A plastic cap closes the wrist joint of a robot arm, and the joint between them must keep out dust and splashed coolant. The housing's rim is cut at 22° across a barrel of 37.5 mm radius; on the +y half the radius grows by about 8 mm × sin⁴ of the angle from x, the direction in which the rim climbs. The rim is at least 3.5 mm wide, and three M3 screws draw the cap down until its edge stands 1 mm above it. The cap comes off for service, and 2,400 seals are needed each year.

Three screws pull lightly on a plastic cap, so the seal has to yield easily and follow small errors in both edges. Soft foam does that. Its cells must be closed, as open ones would soak up coolant and lead it into the joint. It is 1.5 mm thick and is squeezed to 1 mm, by a third of its height.

The rim is sloped but flat, so the gasket can be cut flat from sheet with a steel-rule die. Seen square to the rim, the barrel is stretched along the slope by 1 / cos 22°. The outline is therefore 80.9 mm long that way and 83 mm across, including the 8 mm swelling.

The outer edge follows the housing's outside. The band is 3.2 mm wide, measured in the barrel's own section, so it stays on the 3.5 mm rim and does not hang into the joint. It has no screw holes, as the screws stand inside the ring.

The part in CadQuery (millimetres):

```python
"""Small cap gasket."""

import math
import cadquery as cq

GASKET_T = 1.5
GASKET_W = 3.2

r = 37.5
slant = 22
bulge = 8


def sin(angle):
    return math.sin(math.radians(angle))


def cos(angle):
    return math.cos(math.radians(angle))


def polar(r, angle):
    return r * cos(angle), r * sin(angle)


def swell(angle):
    """How much of the wrist housing's sideways swelling lies at this angle."""
    return max(sin(angle), 0) ** 4


def gasket_line(inset, step=10):
    spots = [polar(r + bulge * swell(a) - inset, a) for a in range(0, 360, step)]
    return [(x / cos(slant), y) for x, y in spots]


outer = gasket_line(0)
inner = gasket_line(GASKET_W)

result = (
    cq.Workplane("XY")
    .spline(outer, periodic=True, parameters=range(len(outer) + 1), makeWire=True)
    .spline(inner, periodic=True, parameters=range(len(inner) + 1), makeWire=True)
    .extrude(GASKET_T)
)
```
